At the stern of an underwater vehicle, upright fenders protect the cable plugs. Each is a flat 15 mm plate whose ends sit on two horizontal cage tubes, and those seats take any blow. Your part only keeps one end of a fender on its tube.

Take the tube's axis as datum. The tube is 25 mm across, in stainless steel. The fender's M6 screw runs parallel to it, 26 mm further aft at the same height. Your part lies flat against the fender's side, square to the tube, and should hide behind the fender's end, which is 30 mm high.

Deckhands will sometimes grab the vehicle by a fender. Allow 350 N at the screw, in any direction within the fender's plane. The part lives in sea water and is permanent; the fender comes off for service. Make 120 a year.

A flat tab welded to the tube is enough, since the fender's own seats take the blows. I laser-cut it from 3 mm stainless 316, which welds to the cage and stands sea water.

The tab is 18 mm wide with a round end about the screw. One end is cut to the tube's 12.5 mm radius, which sets its distance from the tube. It can still swing round the tube and slide along it, so a jig with a pin through the hole must hold it for welding. The 6.6 mm hole sits 26 mm from the tube's axis, with 5.7 mm of metal round it, and the tab fully supports an M6 head.

A pull up or down acts 13.5 mm from the tube's surface and bends the tab edgewise: 350 × 13.5 / 162 = 29 MPa. It also twists the tab, with some 65 MPa of shear, since the fender's middle lies 9 mm beside the tab's. The worst pull is straight aft. Across the hole it gives 350 / 34 = 10 MPa, and its 9 mm lever bends the tab flatwise: 350 × 9 / 17.1 = 184 MPa, if the clamped fender lends no stiffness. Together that is 194 MPa. 316 yields at about 205 MPa, so the tab holds, but with little to spare at the hole; at its full width it sees 350 × 9 / 27 + 350 / 54 = 123 MPa. There is no bend and no thread, so the cut blank goes straight to welding.

The model, in OpenSCAD:

```openscad
// Fender lug. The origin is on the screw's axis, in the face that lies against the fender; x points aft, and the tube's axis is at x = -26.

$fn = 96;

CLEAR_6 = 6.6;  // ISO 273 medium
HOOP_D = 25;
FENDER_LUG_W = 18;
FENDER_LUG_T = 3;
FENDER_SCREW_AT = 26;

module lug() {
    linear_extrude(FENDER_LUG_T)
        difference() {
            hull()
                for (x = [-FENDER_SCREW_AT, 0])
                    translate([x, 0]) circle(d = FENDER_LUG_W);
            translate([-FENDER_SCREW_AT, 0]) circle(d = HOOP_D);
            circle(d = CLEAR_6);
        }
}

lug();
```
